Two of these carry the lid of a pocket compass, so 4,000 are needed a year, and they must not draw a magnetic needle. Measured outwards from the floor of a 6 mm seat in the case, the case ends at 2 mm, and the lid's knuckle, bored 6 mm, runs from 2.3 to 12.3 mm with a 13.4 mm counterbore from 9.1 mm; behind the seat is an M4 thread, 8.5 mm deep. On one side a 0.3 mm thrust washer fills the space between case and knuckle, and a 0.3 mm washer and a disc spring, 12.5 mm across, lie in the counterbore, and the spring must be held in a gap of 0.55 mm, where it pushes with 125 N (155 N at worst) to brake the lid; nothing may stand out of the knuckle.

The spring's gap must not depend on how hard someone tightens the screw. The screw therefore locks on a shoulder against the seat's floor, and the shoulder's length sets the gap: 9.1 + 0.3 + 0.55 = 9.95 mm. At 5.95 mm across, the shoulder is centred in the seat and is also the lid's bearing.

The head is 13 mm across, so it covers the spring's 12.5 mm rim. It is 2 mm thick and ends at 11.95 mm, 0.35 mm below the knuckle's face. A slot 1 mm wide and deep takes a screwdriver.

The M4 end is 7 mm long and stops 1.5 mm short of the tapped depth. Its first 1.2 mm is a relief, which lets the shoulder seat fully. At the relief's 3.09 mm core, 155 N is 155 / 7.5 = 21 MPa, but tightening loads it more. The screw is tightened to 0.4 N m, with thread locker, which pulls with about 0.4 / (0.2 × 0.004) = 500 N and so keeps the shoulder seated against the spring. That is 500 / 7.5 = 67 MPa of tension and, if the core took the whole torque, 69 MPa of shear: together √(67² + 3 × 69²) = 137 MPa. Half-hard free-cutting brass C360 yields at about 170 MPa, so it will do, but the torque must be kept to. The screw is turned from bar and plated with high-phosphorus electroless nickel, which isn't magnetic; common electroplated nickel would draw the needle.

The part in FreeCAD (millimetres):

```python
"""Hinge screw. Its shoulder is centred in the barrel and tightened there, which leaves the disc spring its gap"""

import FreeCAD as App
import Part
from FreeCAD import Vector

PLAY = 0.05  # off a running or bonded shaft
PITCH, RELIEF = {1.6: 0.35, 2: 0.4, 4: 0.7}, 1.2  # ISO coarse threads, and the relief behind each
EDGE = 0.3
SLOT_W, SLOT_DEPTH = 1, 1  # screwdriver slots
WIDTH = 67
KNUCKLE_W = 10
HINGE_GAP = 0.3
KNUCKLE_X = WIDTH / 2 - KNUCKLE_W
BARREL_X = KNUCKLE_X - HINGE_GAP
HINGE_BORE = 6
HINGE_SUNK = 2
HINGE_THREAD = 4
HINGE_THREAD_L = 7
HEAD_DEPTH = 3.2
HEAD_D = 13
HEAD_T = 2
SHIM_T = 0.3
DISC_GAP = 0.55
HEAD_SEAT, SHOULDER_X = WIDTH / 2 - HEAD_DEPTH, BARREL_X - HINGE_SUNK
SHOULDER_L = HEAD_SEAT + SHIM_T + DISC_GAP - SHOULDER_X


def stud(d, length):
    """A male thread with its relief and lead-in, hanging from z = 0."""
    lead = 0.6 * PITCH[d]
    lead_in = Part.makeCone(d / 2 - lead, d / 2, lead, Vector(0, 0, -length))
    thread = Part.makeCylinder(d / 2, length - RELIEF - lead, Vector(0, 0, lead - length))
    relief = Part.makeCylinder((d - 1.3 * PITCH[d]) / 2, RELIEF, Vector(0, 0, -RELIEF))
    return lead_in.multiFuse([thread, relief])


top = SHOULDER_L + HEAD_T
shoulder = Part.makeCylinder((HINGE_BORE - PLAY) / 2, SHOULDER_L)
head = Part.makeCylinder(HEAD_D / 2, HEAD_T - EDGE, Vector(0, 0, SHOULDER_L))
head_edge = Part.makeCone(HEAD_D / 2, HEAD_D / 2 - EDGE, EDGE, Vector(0, 0, top - EDGE))
slot = Part.makeBox(2 * HEAD_D, SLOT_W, SLOT_DEPTH, Vector(-HEAD_D, -SLOT_W / 2, top - SLOT_DEPTH))

screw = stud(HINGE_THREAD, HINGE_THREAD_L).multiFuse([shoulder, head, head_edge]).cut(slot).removeSplitter()

result = screw
Part.show(result)
```
